A motor shaft pushed rearward must not carry its front bearing out of the seat. This part holds the bearing's outer ring.

- Datum: the bearing's rear face, z = 0, rearward positive.
- Bearing: outer ring 35 mm outside; its face is free to press on only outside 29 mm diameter. The seal and inner ring must stay untouched.
- A 19 mm shaft collar turns in the middle.
- Three M2.5 screws come from the front, 21.7 mm from the axis and 120° apart, tips at z = 2.3, tightened to 0.5 N m.
- The boss around the bearing ends at z = -0.15. It also stands round each screw at that height, out to 25 mm from the axis. A 5 mm O-ring groove round each screw must be covered.
- The spinning rotor begins at z = 3.6, and the winding's resin around it at z = 3.0; the surrounding bore is 55 mm.
- Axial load 74 N, under light grease. 30,000 pieces a year.

The screws load this plate far more than the shaft does. At 0.5 N m an M2.5 screw pulls about 0.5/(0.2 × 0.0025) = 1000 N, against 25 N for its share of the thrust.

S355 strip, 2.5 mm thick, is stamped and tapped. The pull acts 4.5 mm outside the bearing's contact edge, where the plate is about 22 mm wide. Bending there is 1000 × 4.5/(22 × 2.5²/6) = 196 MPa, inside the steel's 355 MPa yield. The ring between the screws is weaker, only 5.5 mm wide. Left free, it would take 1000 × 4.5/(2 × sin 60°) = 2600 N mm, which is 2600/(5.5 × 2.5²/6) = 454 MPa, and yield. The boss prevents that: its outer edge under each ear lies 7.8 mm outside the contact edge and 0.15 mm away, so the plate can tilt only 0.15/7.8 = 0.0192 rad. That bends the ring, of 17.75 mm mean radius, to about 206,000 × 0.0192 × 1.25/17.75 = 280 MPa, still inside yield. The 0.15 mm gap must therefore not be made larger. The thickness also gives the screws over four turns of thread, so no nuts are needed, and leaves 0.5 mm to the resin and 1.1 mm to the rotor.

The 30 mm bore presses only on the outer ring. The disc is 41 mm across. Three ears of 8.6 mm carry the threads and cover the O-ring grooves. Fillets of 2 mm join ears and disc.

CAD program (CadQuery, mm):

```python
"""Bearing retainer."""

import math
import cadquery as cq

FACE_SCREW_R = 21.7
FACE_SCREW = 2.5
RETAINER_T, RETAINER_BORE, RETAINER_D, RETAINER_EAR_D = 2.5, 30, 41, 8.6


def polar(radius, angle):
    return radius * math.cos(math.radians(angle)), radius * math.sin(math.radians(angle))


FACE_ANGLES = [90 + 120 * k for k in range(3)]
FACE_SCREWS = [polar(FACE_SCREW_R, a) for a in FACE_ANGLES]


def retainer_blank():
    disc = cq.Workplane("XY").circle(RETAINER_D / 2).extrude(RETAINER_T)
    ears = cq.Workplane("XY").pushPoints(FACE_SCREWS).circle(RETAINER_EAR_D / 2).extrude(RETAINER_T)
    return disc.union(ears).edges("|Z").fillet(2)


retainer = (
    retainer_blank()
    .faces(">Z")
    .workplane(origin=(0, 0, 0))
    .hole(RETAINER_BORE)
    .pushPoints(FACE_SCREWS)
    .hole(FACE_SCREW)
)

result = retainer
```
